The steering arm of a model truck's servo turns a link, and must ride up a cam when a wheel is hit. Heights in mm from the ball's centre; radii from the output axis.

- Link: socket for a 4.8 ball at radius 13.3. A 2 x 7 tapping screw enters the ball from below. The arm must stay above -2.1.
- Hub below: 8.3 across, two valleys at 2.3 lying along the arm, peaks at 6.3, cut back to 6.15. Its flanks are helical, 4 mm of rise in 90 degrees, blended over 15 at each end. Its hollow is 6.4 wide, floor at 2.5.
- Fixed steel shank: 2.4 diameter; above 9.0 a 3.8 shoulder, which must stop the arm after 1.6 of lift.
- Spring: 6.2 outside, 4.3 inside, from 4.4 to 13.7, pushing down with 45 to 64 N.

At the shoulder, the link pushes sideways with 25 N. Outdoor use; 100,000 a year.

An arm that slides and turns needs a long bearing or it will tilt and jam. The guide is 4.7 mm long with a 2.5 mm bore. To find that length, it hangs down into the hub's hollow with 0.1 mm of play. Its top is at 7.4, so it meets the shoulder after exactly 1.6 mm.

The spring stands in a pocket 6.4 mm wide and 4.9 mm deep, centred by the guide's neck. The sleeve round it carries the matching cam, whose tips are cut back 1.1 mm so that the flanks seat first.

PA6-GF30 is strong enough at the ball's 3.6 mm neck, where 25 N on a 3.1 mm lever gives about 18 MPa, ignoring the screw inside. The beam is 4.7 x 4.1 mm, with pockets in its top to avoid thick sections.

The mould parts through sleeve and ball. One slide forms the top, the other the cam, guide and screw's pilot.

The model, in CadQuery:

```python
"""Arm. Z runs up the output axis from 31.6 below the ball's centre, so the brief's heights are z - 31.6; X runs toward the ball."""

import cadquery as cq
from math import cos, pi, radians, sin, sqrt, tan

DRAFT = 0.6
BALL_PILOT_D = 1.7
BALL_PILOT_DEPTH = 7.8
SAVER_R = 4.15
CAM_VALLEY, CAM_PEAK, CAM_BLEND = 33.9, 37.9, 15
ARM_RELIEF = 1.1
CAM_RISE = (CAM_PEAK - CAM_VALLEY) / (90 - CAM_BLEND)  # a degree
CUP_R = 3.2
CUP_PLAY = 0.1
GUIDE_FOOT, GUIDE_TOP, GUIDE_NECK_R = 34.3, 39, 2.05  # the arm's bearing on the steel shank
SLEEVE_BORE = 2.5
ARM_TOP, ARM_UNDER, ARM_W, ARM_BLEND, ARM_EDGE_R, REACH = 40.9, 36.8, 4.7, 3, 0.5, 13.3
STUD_D, STUD_FOOT, NECK_D, NECK_BLEND = 4.9, 35, 3.6, 1
BALL_D, BALL_Z, BALL_TIP = 4.8, 31.6, 29.7  # for a 4.8 steering link
POCKET_X, POCKET_L, POCKET_W, POCKET_DEPTH, STUD_HOLE_D = 7.7, 5.4, 2.6, 2.6, 2.4
SPRING_SEAT = 36
SPRING_SEAT_D = 6.4


def level(z, x=0):
    return cq.Workplane("XY", origin=(x, 0, z))


def lean(height):
    """How far a drafted wall moves in over this height."""
    return height * tan(radians(DRAFT))


def polar(r, angle):
    return r * cos(radians(angle)), r * sin(radians(angle))


def cam_height(angle):
    """The hub's cam: valleys along the arm, helical flanks, blended at both ends."""
    a = 90 - abs(angle % 180 - 90)
    if a < CAM_BLEND:
        return CAM_VALLEY + CAM_RISE * a * a / (2 * CAM_BLEND)
    if a > 90 - CAM_BLEND:
        return CAM_PEAK - CAM_RISE * (90 - a) ** 2 / (2 * CAM_BLEND)
    return CAM_VALLEY + CAM_RISE * (a - CAM_BLEND / 2)


def cam_faces():
    """The four flanks, ruled from inside the bore to outside the sleeve."""
    steps = list(range(0, 91, 5))
    faces = []
    for start in (0, 90, 180, 270):
        rails = [
            cq.Edge.makeSpline(
                [cq.Vector(*polar(r, start + a), cam_height(start + a)) for a in steps],
                tangents=[cq.Vector(*polar(r * pi / 180, start + a + 90), 0) for a in (0, 90)],
                parameters=steps,
                scale=False,
            )
            for r in (SLEEVE_BORE / 3, SAVER_R + 1)
        ]
        faces.append(cq.Face.makeRuledSurface(*rails))
    return faces


def spring_pocket():
    return level(SPRING_SEAT).circle(SPRING_SEAT_D / 2).extrude(ARM_TOP - SPRING_SEAT, taper=-DRAFT)


arm = (
    level(ARM_UNDER)
    .circle(SAVER_R)
    .extrude(ARM_TOP - ARM_UNDER)
    .union(level(ARM_UNDER, REACH / 2).rect(REACH, ARM_W).extrude(ARM_TOP - ARM_UNDER))
)
arm = arm.edges("|Z").filter(lambda e: 0 < e.Center().x < SAVER_R and abs(e.Center().y) > 1).fillet(ARM_BLEND)
arm = arm.faces("<Z").edges("not >X").fillet(ARM_EDGE_R)
arm = arm.union(level(ARM_UNDER, REACH).circle(STUD_D / 2).extrude(ARM_TOP - ARM_UNDER))
arm = arm.faces(">Z").edges().chamfer(0.25)

# sleeve with the upper cam
arm = arm.union(
    level(CAM_VALLEY + ARM_RELIEF).circle(SAVER_R).extrude(ARM_UNDER + ARM_EDGE_R - CAM_VALLEY - ARM_RELIEF)
)
for flank in cam_faces():
    arm = arm.cut(cq.Workplane(obj=cq.Solid.extrudeLinear(flank, cq.Vector(0, 0, -(CAM_PEAK - CAM_VALLEY + 2)))))

# the spring's pocket, and the guide: it hangs from both lobes into the hub's hollow, and its neck centres the spring
arm = arm.cut(spring_pocket())
guide_r = CUP_R - CUP_PLAY
guide = (
    cq.Workplane("XZ")
    .polyline([
        (0, GUIDE_FOOT),
        (guide_r - 0.35, GUIDE_FOOT),
        (guide_r - 0.05, GUIDE_FOOT + 0.3),
        (guide_r, SPRING_SEAT),
        (GUIDE_NECK_R + lean(GUIDE_TOP - SPRING_SEAT), SPRING_SEAT),
        (GUIDE_NECK_R, GUIDE_TOP),
        (0, GUIDE_TOP),
    ])
    .close()
    .revolve(360, (0, 0, 0), (0, 1, 0))
)
arm = (
    arm.union(guide)
    .copyWorkplane(level(GUIDE_TOP))
    .pushPoints([(0, 0)])
    .cskHole(SLEEVE_BORE, SLEEVE_BORE + 0.3, 90)
)

# stud, neck and ball
ball_r, neck_r = BALL_D / 2, NECK_D / 2
tip_r = sqrt(ball_r**2 - (BALL_Z - BALL_TIP) ** 2)
blend_x = neck_r + NECK_BLEND  # centre of the blend between ball and neck
blend_h = sqrt((ball_r + NECK_BLEND) ** 2 - blend_x**2)
share = ball_r / (ball_r + NECK_BLEND)
stud = (
    cq.Workplane("XZ", origin=(REACH, 0, 0))
    .moveTo(0, BALL_TIP)
    .lineTo(tip_r, BALL_TIP)
    .threePointArc((ball_r, BALL_Z), (blend_x * share, BALL_Z + blend_h * share))
    .tangentArcPoint((neck_r, BALL_Z + blend_h), relative=False)
    .lineTo(neck_r, STUD_FOOT - 0.3)
    .lineTo(STUD_D / 2, STUD_FOOT + 0.2)
    .lineTo(STUD_D / 2, ARM_UNDER)
    .lineTo(0, ARM_UNDER)
    .close()
    .revolve(360, (0, 0, 0), (0, 1, 0))
)
arm = arm.union(stud)
arm = arm.cut(level(BALL_TIP, REACH).circle(BALL_PILOT_D / 2).extrude(BALL_PILOT_DEPTH))

# pockets in the top
pocket = cq.Sketch().rect(POCKET_L, POCKET_W).vertices().fillet(0.5)
arm = arm.cut(level(ARM_TOP, POCKET_X).placeSketch(pocket).extrude(-POCKET_DEPTH, taper=2 * DRAFT))
arm = arm.cut(level(ARM_TOP, REACH).circle(STUD_HOLE_D / 2).extrude(-POCKET_DEPTH, taper=2 * DRAFT))

result = arm
```
